We need the upper cover of a servo: it closes the gear room, holds the output bearing and mounts the servo. X runs from the case centre, Z up from the seam, in mm.

- Case below: 40.4 x 19.6, lip 0.6 high, 0.6 in.
- Front of the panel at Z 0: M3 screws, 48 to 49 by 10.
- Four 2 mm thread-forming screws: X ±18, Y ±7.6, tips at Z 6.7.
- Output, X -10.2: 16.9 wheel up to Z 5.1; press-in bush 10.09 x 2.5 from Z 9.1; shaft 5.94; horn above Z 12.6.
- Pins, 1.5 diameter: X 1.3 to Z 9.8; X 10.3 to Z 10.25.
- Gears on them end at Z 6.8, inside an 8.4 recess of a 14.8 wheel reaching Z 8.6, and at Z 8.6.
- Label: 10.4 x 16.1.

Customers pull the shaft sideways with 54 N at Z 16.4. Indoors, 0 to 50 C; 200,000 a year.

The 54 N pull reaches the panel through this cover, so bearing seat and ears belong in one ABS moulding. The ears are 2.5 mm thick with a centre rib. At worst a screw takes 54 x 16.4 / 10 / 2 = 44 N, which bends half an ear to about 19 MPa at the wall. Holes of 4.5 mm on 48.8 x 10 mm accept M3 screws over the whole 48 to 49 mm.

The gears reach Z 8.6, level with the cover's shoulder, so only the part above them is raised, with a 1.2 mm roof. The bush is pressed from inside into a 10 mm seat and stops against a 1 mm ledge, so it cannot work out towards the horn.

Bosses come down from the roof to meet the gears, each with a 1.48 mm blind socket. The one at X 1.3 dips into the wheel's recess and so shortens the pin's free length. The screws bite into 1.6 mm pilot holes in corner posts. A raised frame protects the label's edge.

The model, in CadQuery:

```python
"""Top cover.

Z is counted from the base of the servo here: the seam, Z 0 in the brief, lies at UPPER_SEAM, 25.6."""

import math
import cadquery as cq

LENGTH, WIDTH, CORNER = 40.8, 20, 1.2  # at the lower seam, where the case is widest
DRAFT = 0.5
LOWER_SEAM, UPPER_SEAM, SHOULDER = 4.2, 25.6, 34.2
SHOULDER_EDGE = 0.5
WALL, ROOF, DECK = 1.1, 1.2, 1.4
LIP = 0.6
SKIRT = 0.5
UPPER_RIM = UPPER_SEAM + LIP
INSIDE_CORNER, ROOT, LEAD_IN = 0.7, 0.4, 0.3
SCREW_X, SCREW_Y = 18, 7.6
POST_R = 2.05
PILOT_HOLE = 1.6
EAR_SPAN, EAR_WIDTH, EAR_THICK, EAR_CORNER, EAR_ROOT = 54.6, 18.5, 2.5, 1, 0.3
MOUNT_PITCH, MOUNT_HOLE, MOUNT_SLOT, SLOT_FLARE = (48.8, 10), 4.5, 2.6, 0.4
EAR_RIB, EAR_RIB_HEIGHT, EAR_RIB_TIP = 1.1, 1.3, 0.1
NEAR_CENTRES, OUTPUT_CENTRES = 9, 11.5
STAGE_1_FACE, STAGE_2_FACE, STAGE_3_FACE, STAGE_4_FACE = 0.8, 1.8, 3, 5
OUTPUT_X = -10.2
CENTRE_X = OUTPUT_X + OUTPUT_CENTRES
MOTOR_X = CENTRE_X + NEAR_CENTRES
PAD_TOP, PAD_WIDTH, PAD_END, PAD_CORNER, PAD_EDGE, PAD_DRAFT = 36.2, 18, 14.1, 0.6, 0.3, 1
DISC_D, NOSE_D = 19.4, 13.2
RING_D, RING_TOP, CAP_D, CAP_TOP, SHAFT_HOLE = 13.4, 37.8, 11.2, 38.2, 6.5
FRAME_LENGTH, FRAME_WIDTH, FRAME_HEIGHT, FRAME_RIM, BUMP_D, BUMP_HEIGHT = 12.1, 17.8, 0.45, 0.7, 4, 0.3
LABEL_X, LABEL_Z = PAD_END - 0.1 - FRAME_LENGTH / 2, PAD_TOP + 0.25
BOARD_THICK = 0.8
BOARD_Z = WALL + 1
BOARD_TOP = BOARD_Z + BOARD_THICK
MOTOR_LENGTH = 17
MOTOR_FACE = BOARD_TOP + MOTOR_LENGTH
DECK_UNDER = MOTOR_FACE + 0.2
DECK_TOP = DECK_UNDER + DECK
FLOAT, GEAR_GAP = 0.1, 0.5
PIN_SEAT = 1.48
PIN_CHAMFER = 0.15
PIN_BOSS = 3.6
FAR_BOSS = 3
SOCKET_FLOOR = 0.5
FIRST_Z = DECK_TOP + 0.6
SECOND_Z = FIRST_Z + STAGE_1_FACE + GEAR_GAP
THIRD_Z = SECOND_Z + STAGE_2_FACE + GEAR_GAP
THIRD_WHEEL_Z = THIRD_Z + STAGE_4_FACE + GEAR_GAP
STACK_TOP = THIRD_WHEEL_Z + STAGE_3_FACE
THIRD_WEB = 1.2
CEILING = PAD_TOP - ROOF
SOCKET_END = LABEL_Z - SOCKET_FLOOR
BUSH_D = 10
BUSH_LENGTH = 2.5
BUSH_Z = CAP_TOP - 1 - BUSH_LENGTH
SCREWS = [(sx * SCREW_X, sy * SCREW_Y) for sx in (-1, 1) for sy in (-1, 1)]


def lean(height):
    """How far a drafted wall moves in over this height."""
    return abs(height) * math.tan(math.radians(DRAFT))


def case_plan(z, inset=0.0):
    """The outline of the case at height z."""
    inset += lean(z - LOWER_SEAM)
    plan = cq.Sketch().rect(LENGTH - 2 * inset, WIDTH - 2 * inset).vertices().fillet(CORNER - inset).reset()
    return cq.Workplane("XY", origin=(0, 0, z)).placeSketch(plan)


def room(mouth, floor):
    """The drafted room between the walls and the four screw posts."""
    inset = WALL + lean(mouth - LOWER_SEAM)
    plan = (
        cq.Sketch()
        .rect(LENGTH - 2 * inset, WIDTH - 2 * inset)
        .rarray(2 * (SCREW_X + POST_R), 2 * (SCREW_Y + POST_R), 2, 2)
        .rect(4 * POST_R, 4 * POST_R, mode="s")
        .reset()
        .vertices("not (>X or <X or >Y or <Y)")
        .fillet(POST_R)
        .reset()
        .vertices(">X or <X or >Y or <Y")
        .fillet(INSIDE_CORNER)
        .reset()
    )
    return (
        cq.Workplane("XY", origin=(0, 0, mouth))
        .placeSketch(plan)
        .extrude(floor - mouth, taper=DRAFT)
        .faces(">Z")
        .edges()
        .fillet(ROOT)
    )


def pad_plan(z, inset=0.0):
    """The raised gear housing: a disc over the output gear, a flat for the label and a nose over the second gear."""
    plan = (
        cq.Sketch()
        .push([((OUTPUT_X + PAD_END - inset) / 2, 0)])
        .rect(PAD_END - OUTPUT_X - inset, PAD_WIDTH - 2 * inset)
        .reset()
        .vertices()
        .fillet(PAD_CORNER)
        .reset()
        .push([(OUTPUT_X, 0)])
        .circle(DISC_D / 2 - inset)
        .reset()
        .push([(MOTOR_X, 0)])
        .circle(NOSE_D / 2 - inset)
        .reset()
        .clean()
    )
    return cq.Workplane("XY", origin=(0, 0, z)).placeSketch(plan)


def turn(points, x=0.0, y=0.0):
    """A half section of (radius, z) points, revolved about the upright axis at x, y."""
    return cq.Workplane("XZ", origin=(x, y, 0)).polyline(points).close().revolve(360, (0, 0, 0), (0, 1, 0))


def socket(diameter, mouth, end, lead_in=LEAD_IN, drafted=False):
    """The half section of a hole with a lead-in at its mouth."""
    way, r = math.copysign(lead_in, end - mouth), diameter / 2
    return [(0, mouth), (r + lead_in, mouth), (r, mouth + way), (r - drafted * lean(end - mouth), end), (0, end)]


ear_top, wall_x, post_end = UPPER_SEAM + EAR_THICK, LENGTH / 2 - lean(SHOULDER - LOWER_SEAM), SHOULDER - WALL

cover = case_plan(UPPER_SEAM).extrude(SHOULDER - UPPER_SEAM, taper=DRAFT).faces(">Z").edges().fillet(SHOULDER_EDGE)
pad = pad_plan(SHOULDER - SHOULDER_EDGE).extrude(PAD_TOP - SHOULDER + SHOULDER_EDGE, taper=PAD_DRAFT)
cover = cover.union(pad).faces(">Z").edges().fillet(PAD_EDGE)

# Stepped output boss
for diameter, foot, top in ((RING_D, PAD_TOP, RING_TOP), (CAP_D, RING_TOP, CAP_TOP)):
    step = cq.Workplane("XY", origin=(OUTPUT_X, 0, foot)).circle(diameter / 2).extrude(top - foot, taper=PAD_DRAFT)
    cover = cover.union(step.faces(">Z").edges().fillet(PAD_EDGE))
cover = (
    cover.edges("%CIRCLE")
    .filter(lambda edge: abs(edge.Center().z - PAD_TOP) < 1e-3 and abs(2 * edge.radius() - RING_D) < 0.4)
    .fillet(PAD_EDGE)
)

# Raised label pad with its frame, and the bump over the centre pin
bump = cq.Workplane("XY", origin=(CENTRE_X, 0, PAD_TOP)).circle(BUMP_D / 2).extrude(BUMP_HEIGHT)
frame = (
    cq.Workplane("XY", origin=(LABEL_X, 0, PAD_TOP - PAD_EDGE))
    .rect(FRAME_LENGTH, FRAME_WIDTH)
    .extrude(PAD_EDGE + FRAME_HEIGHT)
    .edges("|Z")
    .fillet(PAD_CORNER)
    .faces(">Z")
    .edges()
    .fillet(FRAME_HEIGHT / 4)
)
label = (
    cq.Workplane("XY", origin=(LABEL_X, 0, LABEL_Z))
    .rect(FRAME_LENGTH - 2 * FRAME_RIM, FRAME_WIDTH - 2 * FRAME_RIM)
    .extrude(FRAME_HEIGHT)
    .edges("|Z")
    .fillet(PAD_EDGE)
)
cover = cover.union(bump).union(frame).cut(label)

# Ears with their holes, flared slots and ribs
slot_x, slot_y = MOUNT_HOLE / 2, MOUNT_SLOT / 2
flared_slot = [
    (-slot_x, -slot_y), (-SLOT_FLARE, -slot_y), (0, -slot_y - SLOT_FLARE), (SLOT_FLARE, -slot_y), (slot_x, -slot_y),
    (slot_x, slot_y), (SLOT_FLARE, slot_y), (0, slot_y + SLOT_FLARE), (-SLOT_FLARE, slot_y), (-slot_x, slot_y),
    (-slot_x, -slot_y),
]
ears = (
    cq.Sketch()
    .rect(EAR_SPAN, EAR_WIDTH)
    .vertices()
    .fillet(EAR_CORNER)
    .reset()
    .rarray(*MOUNT_PITCH, 2, 2)
    .circle(MOUNT_HOLE / 2, mode="s")
    .reset()
    .rarray(EAR_SPAN, MOUNT_PITCH[1], 2, 2)
    .polygon(flared_slot, mode="s")
    .reset()
    .clean()
)
cover = cover.union(cq.Workplane("XY", origin=(0, 0, UPPER_SEAM)).placeSketch(ears).extrude(EAR_THICK, taper=DRAFT))

root_x, bend = wall_x + EAR_ROOT, EAR_ROOT * math.sqrt(0.5)
roots = (
    cq.Workplane("XZ")
    .moveTo(-root_x, ear_top)
    .lineTo(root_x, ear_top)
    .threePointArc((root_x - bend, ear_top + EAR_ROOT - bend), (wall_x, ear_top + EAR_ROOT))
    .lineTo(-wall_x, ear_top + EAR_ROOT)
    .threePointArc((-root_x + bend, ear_top + EAR_ROOT - bend), (-root_x, ear_top))
    .close()
    .extrude(WIDTH / 2 - CORNER, both=True)
)
tip = EAR_SPAN / 2 - 0.1
ribs = (
    cq.Workplane("XZ")
    .polyline([(-tip, ear_top), (tip, ear_top), (tip, ear_top + EAR_RIB_TIP), (wall_x, ear_top + EAR_RIB_HEIGHT),
               (-wall_x, ear_top + EAR_RIB_HEIGHT), (-tip, ear_top + EAR_RIB_TIP)])
    .close()
    .extrude(EAR_RIB / 2, both=True)
)
cover = cover.union(roots).union(ribs)

# Gear room
housing = (
    pad_plan(post_end - 2 * ROOT, WALL)
    .extrude(CEILING - post_end + 2 * ROOT, taper=PAD_DRAFT)
    .faces(">Z")
    .edges()
    .fillet(ROOT)
)
cover = (
    cover.cut(room(UPPER_SEAM, post_end))
    .cut(housing)
    .cut(case_plan(UPPER_SEAM, SKIRT).extrude(LIP, taper=DRAFT))
)

# Seat of the output bush
seat = BUSH_D / 2
cover = (
    cover.union(cq.Workplane("XY", origin=(OUTPUT_X, 0, BUSH_Z)).circle(seat + WALL).extrude(CEILING - BUSH_Z))
    .cut(turn(socket(BUSH_D, BUSH_Z, BUSH_Z + BUSH_LENGTH), OUTPUT_X))
    .cut(cq.Workplane("XY", origin=(OUTPUT_X, 0, BUSH_Z)).circle(SHAFT_HOLE / 2).extrude(CAP_TOP - BUSH_Z))
)

# Sockets for the upper ends of the gear pins
for x, diameter, mouth, lead_in in (
    (CENTRE_X, PIN_BOSS + 0.4, THIRD_WHEEL_Z + THIRD_WEB + FLOAT, LEAD_IN),
    (MOTOR_X, FAR_BOSS, STACK_TOP + FLOAT, PIN_CHAMFER),
):
    boss = cq.Workplane("XY", origin=(x, 0, CEILING)).circle(diameter / 2).extrude(mouth - CEILING, taper=PAD_DRAFT)
    cover = cover.union(boss).cut(turn(socket(PIN_SEAT, mouth, SOCKET_END, lead_in), x))
for x, y in SCREWS:
    cover = cover.cut(turn(socket(PILOT_HOLE, UPPER_RIM, post_end, drafted=True), x, y))

result = cover
```
